Please design the part that closes the rear of our servo motor's housing and carries the rear bearing and the brake. Distances run back from the housing's rear face. Places are seen from behind, x to the right and y up.

- Housing: 80 mm square outside, each corner cut back to (26, 26) with a 6.5 radius for the mounting screws, 75 bore. M4 threads at (35.5, -21.5) from the axis and every 90° from there. An O-ring of 1.5 cord seals the bore.
- Bearing 15 x 35 x 11, from -4.5 to 6.5. It must slide, pushed forward by a wave washer (34.6 outside, 29.6 inside) that works at 1.5 high.
- Brake: 60 across with a 30 bore, seated at 11, three M3 screws on a 53 circle, the first straight to the right.
- Plastic cover: 64 bore, gasket face at 8, M3 screws at (35.5, 21.5) and every 90°.
- Two 1.2 mm brake wires pass 31.4 above the axis, in an insulating sleeve 4 across. An M3 earth screw sits at radius 27.5, 30° up from the right side.

Loads: 132 N across the bearing, 3.2 N m from the brake, at about 100 °C; 20,000 a year.

Bearing, brake and cover must share one axis, and 20,000 a year pays for a die. So I cast the bracket in A380 and turn only the fits.

A 74.96 mm spigot enters the housing by 4.5 mm and carries the O-ring groove. The bearing bore is 35.02 mm, so the outer ring slides. Its floor lies 1.5 mm behind the bearing, and a 24 mm hole clears the shaft while leaving the washer a full seat.

Between the bearing hub and the spigot, a ring-shaped pocket keeps the casting from becoming one thick block. It leaves 3 mm at the gasket face. The hub wall is about 3.5 mm, ample for 132 N.

On the back, a 63.4 mm land centres the cover and ends at 11 mm as the brake's seat. A 29.94 mm pilot, 1.5 mm high, centres the brake. All screw and wire holes run straight through, so chips fall out and taps need no blind depth.

The model, in FreeCAD:

```python
"""Rear bracket. z runs back from the motor's mounting face, so the housing's rear face is at z = 90; y is up."""

import math
import FreeCAD as App
import Part
from FreeCAD import Vector

CLEAR = {2.5: 2.9, 3: 3.4, 4: 4.5}
CAST_OUT, CAST_IN = 1.5, 3  # die casting, degrees
STOCK = 0.5  # on cast faces that are machined
LEAD_IN = 0.5
FRAME = 80
TIE_OUT = 35.5
TIE_SIDE = 21.5
SPIGOT_L, SPIGOT_IN, SPIGOT_PLAY = 4.5, 67.5, 0.04
GROOVE_W = 2.15
GROOVE_H = 1.15
GROOVE_FROM = 1
HOUSING_END, LOBE, LOBE_R, RELIEF_R = 90, 26, 3.5, 6.5
STATOR_BORE = 75
BRACKET_END = 98
BRACKET_FLOOR, LAND_D, LAND_END = 95, 63.4, 101
REAR_BEARING, REAR_BEARING_Z, REAR_HUB_D = (15, 35, 11), 85.5, 42  # 6202
WAVE_GAP = 1.5
BRACKET_HOLE = 24
BRAKE_PILOT_D, BRAKE_PILOT_H = 30, 1.5
BRAKE_LEAD_R, BRAKE_LEAD_HOLE = 31.4, 4
EARTH_R, EARTH_ANGLE = 27.5, 30
BRAKE_SCREW_R = 26.5
TIES = [(TIE_OUT, -TIE_SIDE), (TIE_SIDE, TIE_OUT), (-TIE_OUT, TIE_SIDE), (-TIE_SIDE, -TIE_OUT)]
COVER_SCREWS = [(-x, y) for x, y in TIES]


def slope(degrees):
    return math.tan(math.radians(degrees))


def polar(r, degrees):
    return r * math.cos(math.radians(degrees)), r * math.sin(math.radians(degrees))


def turn(point, degrees):
    c, s = polar(1, degrees)
    return point[0] * c - point[1] * s, point[0] * s + point[1] * c


def ring_of(r, count, first=0):
    return [polar(r, first + 360 * k / count) for k in range(count)]


def outline(corners):
    """A closed wire through corners (x, y) or (x, y, radius)."""
    points = [Vector(c[0], c[1], 0) for c in corners]
    bends = []  # start, middle and end of each corner's arc
    for i, corner in enumerate(corners):
        p = points[i]
        radius = corner[2] if len(corner) > 2 else 0
        if not radius:
            bends.append((p, None, p))
            continue
        back = (points[i - 1] - p).normalize()
        ahead = (points[(i + 1) % len(points)] - p).normalize()
        half = back.getAngle(ahead) / 2
        reach = radius / math.tan(half)
        middle = p + (back + ahead).normalize() * (radius / math.sin(half) - radius)
        bends.append((p + back * reach, middle, p + ahead * reach))
    edges = []
    for i, (start, middle, end) in enumerate(bends):
        if middle is not None:
            edges.append(Part.Arc(start, middle, end).toShape())
        edges.append(Part.LineSegment(end, bends[(i + 1) % len(bends)][0]).toShape())
    return Part.Wire(edges)


def section(corners):
    """Half a section (radius, z) of a round piece."""
    return Part.Face(outline(corners)).rotated(Vector(0, 0, 0), Vector(1, 0, 0), 90)


def revolve(face):
    return face.revolve(Vector(0, 0, 0), Vector(0, 0, 1), 360)


def body_corners(inset=0):
    """The motor's square section with a relief along each corner for the mounting screws."""
    side, lobe = FRAME / 2 - inset, LOBE - inset
    return [(*turn((x, y), 90 * k), r) for k in range(4) for x, y, r in [(side, lobe, LOBE_R - inset), (lobe, lobe, RELIEF_R + inset), (lobe, side, LOBE_R - inset)]]


def spigot_steps(bore, face, way):
    """A spigot with its O-ring groove and lead-in, from the joint face to its end."""
    r, floor = (bore - SPIGOT_PLAY) / 2, bore / 2 - GROOVE_H
    steps = [(r, 0), (r, GROOVE_FROM), (floor, GROOVE_FROM), (floor, GROOVE_FROM + GROOVE_W), (r, GROOVE_FROM + GROOVE_W), (r, SPIGOT_L - LEAD_IN), (r - LEAD_IN, SPIGOT_L)]
    return [(x, face + way * z) for x, z in steps]


def bracket_casting():
    face, back, ring_end = HOUSING_END - STOCK, BRACKET_END + STOCK, HOUSING_END - SPIGOT_L - STOCK
    land, floor = LAND_END + STOCK, REAR_BEARING_Z + REAR_BEARING[2] + WAVE_GAP - STOCK
    hub, ring, bore = REAR_HUB_D / 2, SPIGOT_IN / 2 + 0.5, REAR_BEARING[1] / 2 - 0.3
    deep = slope(CAST_IN) * (BRACKET_FLOOR - ring_end)
    front_wire = outline(body_corners()).translated(Vector(0, 0, face))
    back_wire = outline(body_corners(slope(CAST_OUT) * (back - face))).translated(Vector(0, 0, back))
    casting = Part.makeLoft([front_wire, back_wire], True, True)
    # Spigot, brake seat, pocket and cored bearing bore
    casting = casting.fuse(revolve(section([
        (0, ring_end), (STATOR_BORE / 2 + 0.3, ring_end), (STATOR_BORE / 2 + 0.6, face + 1), (LAND_D / 2 + 0.6, back - 1), (LAND_D / 2 + 0.3, land), (BRAKE_PILOT_D / 2 + 0.5, land),
        (BRAKE_PILOT_D / 2 + 0.3, LAND_END + BRAKE_PILOT_H + STOCK), (0, LAND_END + BRAKE_PILOT_H + STOCK)]))).removeSplitter()
    casting = casting.cut(revolve(section([(hub, ring_end), (ring, ring_end), (ring - deep, BRACKET_FLOOR, 1), (hub + deep, BRACKET_FLOOR, 1.5)])))
    casting = casting.cut(revolve(section([(0, ring_end), (bore, ring_end), (bore - 0.6, floor), (BRACKET_HOLE / 2, floor), (BRACKET_HOLE / 2 + 0.4, land + 2), (0, land + 2)])))
    return casting


bore, far, end = REAR_BEARING[1] / 2 + 0.01, FRAME, HOUSING_END - SPIGOT_L
floor, land, pilot, top = REAR_BEARING_Z + REAR_BEARING[2] + WAVE_GAP, LAND_D / 2, BRAKE_PILOT_D / 2 - 0.03, LAND_END + BRAKE_PILOT_H
bracket = bracket_casting()
# Joint face, spigot and sliding seat of the bearing
bracket = bracket.cut(revolve(section([(far, HOUSING_END), *spigot_steps(STATOR_BORE, HOUSING_END, -1), (bore + LEAD_IN, end), (bore, end + LEAD_IN), (bore, floor), (0, floor), (0, end - 2), (far, end - 2)])))
# Gasket face, and pilots for cover and brake
bracket = bracket.cut(revolve(section([(far, BRACKET_END), (land, BRACKET_END), (land, LAND_END - LEAD_IN), (land - LEAD_IN, LAND_END), (pilot, LAND_END), (pilot, top - LEAD_IN), (pilot - LEAD_IN, top), (0, top), (0, top + 2), (far, top + 2)])))
holes = [(x, y, CLEAR[4] / 2) for x, y in TIES]
holes += [(x, y, 3 / 2) for x, y in [*COVER_SCREWS, *ring_of(BRAKE_SCREW_R, 3, 0), polar(EARTH_R, EARTH_ANGLE)]]
holes.append((0, BRAKE_LEAD_R, BRAKE_LEAD_HOLE / 2))
bracket = bracket.cut([Part.makeCylinder(r, top - end, Vector(x, y, end)) for x, y, r in holes])

result = bracket.removeSplitter()
Part.show(result)
```
